Pump, flow sensor and manifold of a spraying drone hang from one part under the tank. The datum is the tank's centre line on its flat underside.
- The tank has M5 threads at x -110 and -5, y ±45 mm.
- The pump weighs 0.36 kg. Its 4 mm thick foot takes M4 x 8 screws from below at x -82 and -34, y ±31 mm.
- Sensor and manifold have 3 mm flanges, fixed by M3 x 6 screws from below. They sit at x -38 and x 18 mm, each with screws at y -107.5 and -68.5 mm.
- The M3 and M4 screws may not touch the tank, and no nut can be reached above.
- Landings at three times weight, vibration, leaks of spray liquid.
- 200 a year, without special tooling.

All the screws come from below and nothing can be held above, so the plate itself must carry the threads. That sets its thickness. An M4 x 8 screw goes 4 mm in after the pump's foot, and in 5 mm sheet it ends 1 mm short of the tank. The M3 screws go 3 mm in.

I cut the outline by laser from flat 5052 sheet, which resists wet chemicals and needs no tool at 200 a year. The M3 and M4 holes are then tapped, and the four tank holes are 5.5 mm clear.

The plate follows its fixing points: a rectangle under the pump and an arm to one side for sensor and manifold. The load is only about 11 N from the pump in a hard landing, so windows of 96 x 46 and 42 x 32 mm can be cut out.

CAD program (CadQuery, mm):

```python
"""Pump plate. Carries pump, flow sensor and manifold under the tank. The plate's underside lies at z = 0, the tank's at z = 5."""

import cadquery as cq

CLEARANCE = {3: 3.4, 4: 4.5, 5: 5.5}
PUMP_PLATE, PUMP_INSERTS = 5, [(x, y) for x in (-110, -5) for y in (-45, 45)]
PUMP_X, PUMP_FEET = -58, [(x, y) for x in (-24, 24) for y in (-31, 31)]
LINE_Y = -88
SENSOR_X = -38
MANIFOLD_X = 18
LINE_SCREW = 19.5


def outline(corners, thickness):
    """A polygon of (x, y) or (x, y, corner radius), extruded to a plate."""
    plate = cq.Workplane("XY").polyline([c[:2] for c in corners]).close().extrude(thickness)
    for x, y, radius in (c for c in corners if len(c) == 3):
        plate = plate.edges(cq.selectors.NearestToPointSelector((x, y, thickness / 2))).fillet(radius)
    return plate


def window(length, width, radius, x, y):
    """A rounded opening through the plate, centred on (x, y)."""
    return (
        cq.Workplane("XY")
        .box(length, width, PUMP_PLATE, centered=(True, True, False))
        .edges("|Z")
        .fillet(radius)
        .translate((x, y, 0))
    )


LINE_HOLES = [(x, LINE_Y + side * LINE_SCREW) for x in (SENSOR_X, MANIFOLD_X) for side in (1, -1)]
PUMP_HOLES = [(PUMP_X + x, y) for x, y in PUMP_FEET]

(front, low), (rear, high) = PUMP_INSERTS[0], PUMP_INSERTS[-1]
edge, far = LINE_Y - LINE_SCREW - 7, MANIFOLD_X + 8

part = outline([(rear + 9, high + 9, 8), (front - 9, high + 9, 8), (front - 9, low - 9, 8), (SENSOR_X - 8, low - 9, 6), (SENSOR_X - 8, edge, 6),
                (far, edge, 6), (far, low - 14, 6), (rear + 9, low + 5, 10)], PUMP_PLATE)
part = part.cut(window(96, 46, 10, PUMP_X, 0))
part = part.cut(window(42, 32, 8, (SENSOR_X + MANIFOLD_X) / 2, LINE_Y + 3))
for places, d in ((PUMP_INSERTS, CLEARANCE[5]), (PUMP_HOLES, 4), (LINE_HOLES, 3)):
    part = part.faces(">Z").workplane(origin=(0, 0, 0)).pushPoints(places).hole(d)

result = part
```
